Lower structural plate in the hub of a four-arm drone. It ties the arms together and carries the landing gear and the power board. All positions are in mm from the hub's centre.

- Arms at 45, 135, 225 and 315 degrees. Each has two clamp blocks, at radius 91 and 124.5, with a 5 mm key on the arm's axis and M3 screws 21.5 to each side.
- Each key pulls with up to 400 N in the plate's plane.
- Landing gear: M3 threads needed at (±72.8, ±89.2), (±43.2, ±103.2) and (±43.2, ±89.2). Each of the four leg sockets has one more screw, at (±72.8, ±103.2), which goes up through the clamp's screw hole and into the clamp.
- Board: four M3 posts, 10 high, on the x and y axes at radius 42.4.
- Battery leads pass through the middle, in a grommet 35 across.
- Room: |x| up to 138; |x| + |y| up to 187; |y| up to 103 near the middle, rising evenly from |x| = 13 to 114 at |x| = 77.
- Damp air. Low mass. 2,000 a year.

Everything here is a pattern of holes in one plane, so a flat laser-cut sheet does it without tooling. I take 6061-T6, 2 mm thick. A 400 N key then bears on 5 x 2 mm, or 40 MPa, which is far below yield. The key holes are 5.2 mm, a close fit, because they carry the arms' pull; the screw holes are 3.4 mm and only clamp.

Two millimetres is too thin for a good M3 thread. The twelve landing gear points and four board posts therefore get 4.2 mm holes for pressed-in clinch nuts and standoffs. An M3 clinch nut needs 4.8 mm from its centre to the plate's edge. With the edge at 107.5 mm, the four nuts at (±43.2, ±103.2) would have only 4.3 mm, and a fixture would have to hold it against bulging while they are pressed in. The room ends 4.88 mm from their centres, so I take the outline's corners beside them out to 108.05 mm and round them by 5 mm. That gives each nut 4.84 mm and stays 0.04 mm inside the room. A laser cut can stray by 0.1 mm, which is more than either margin, so the cut's offset must be set on a measured first plate, and any plate with less than 4.8 mm there still needs the fixture.

The rest is weight saving. A 68 mm opening in the middle clears the grommet and still leaves 6 mm of metal inside the post holes. Four large rounded windows lie between the arms, and a small one between each arm's two clamps. The outline dips to 98 mm at the waist to stay inside the room. Anodising protects it from damp.

The model, in build123d:

```python
"""Floor plate."""

import math
from build123d import *

ARM_ANGLES = (45, 135, 225, 315)
M3_CLEAR = 3.4
CLINCH_HOLE = 4.2
PLATE_T = 2
CLAMP_RS = (91, 124.5)
CLAMP_BOLT = 21.5
KEY_HOLE = 5.2
BOARD_HOLE = 30
LEG_X = 58
SOCKET_PITCH = 14


def on_arm(angle, r, t):
    """The place in plan that lies r along an arm and t to its left."""
    a = math.radians(angle)
    return r * math.cos(a) - t * math.sin(a), r * math.sin(a) + t * math.cos(a)


CLAMP_BOLTS = [on_arm(a, r, t) for a in ARM_ANGLES for r in CLAMP_RS for t in (-CLAMP_BOLT, CLAMP_BOLT)]
CLAMP_KEYS = [on_arm(a, r, 0) for a in ARM_ANGLES for r in CLAMP_RS]
SHARED_X, SHARED_Y = on_arm(45, CLAMP_RS[1], CLAMP_BOLT)  # one screw of each leg socket goes on into an arm clamp
SOCKET_BOLTS = [(sx * x, sy * y) for sx in (-1, 1) for sy in (-1, 1)
                for x, y in ((SHARED_X, SHARED_Y - SOCKET_PITCH), (2 * LEG_X - SHARED_X, SHARED_Y), (2 * LEG_X - SHARED_X, SHARED_Y - SOCKET_PITCH))]
BOARD_POSTS = [on_arm(a, BOARD_HOLE, BOARD_HOLE) for a in ARM_ANGLES]


def both_sides(side):
    """A closed outline, anticlockwise, from the half of it that has y > 0."""
    return [(x, -y) for x, y in side] + list(side[::-1])


def arm_windows():
    """The openings between the two clamps of each arm."""
    inner, outer, half = CLAMP_RS[0] + 7, CLAMP_RS[1] - 15, 13
    with BuildSketch() as openings:
        with PolarLocations((inner + outer) / 2, 4, ARM_ANGLES[0]):
            RectangleRounded(outer - inner, 2 * half, 5)
    return openings.sketch


def floor_plate_flat():
    with BuildSketch() as flat:
        # the corners at x = 41.1, once rounded, leave 4.84 round the outer clinch nuts, which need 4.8; the room ends at 4.88
        Polygon(*both_sides(((-110, 73), (-74.5, 108.5), (-41.1, 108.05), (-31, 98), (31, 98), (41.1, 108.05), (74.5, 108.5), (110, 73))), align=None)
        fillet(flat.vertices(), 5)
        Circle(34, mode=Mode.SUBTRACT)
        add(arm_windows(), mode=Mode.SUBTRACT)
        with Locations((-77, 0), (77, 0)):
            RectangleRounded(44, 74, 14, mode=Mode.SUBTRACT)
        with Locations((0, -69), (0, 69)):
            RectangleRounded(66, 32, 14, mode=Mode.SUBTRACT)
        with Locations(CLAMP_BOLTS):
            Circle(M3_CLEAR / 2, mode=Mode.SUBTRACT)
        with Locations(CLAMP_KEYS):
            Circle(KEY_HOLE / 2, mode=Mode.SUBTRACT)
        with Locations(SOCKET_BOLTS + BOARD_POSTS):
            Circle(CLINCH_HOLE / 2, mode=Mode.SUBTRACT)
    return flat.sketch


with BuildPart() as plate:
    extrude(floor_plate_flat(), PLATE_T)

result = plate.part
```
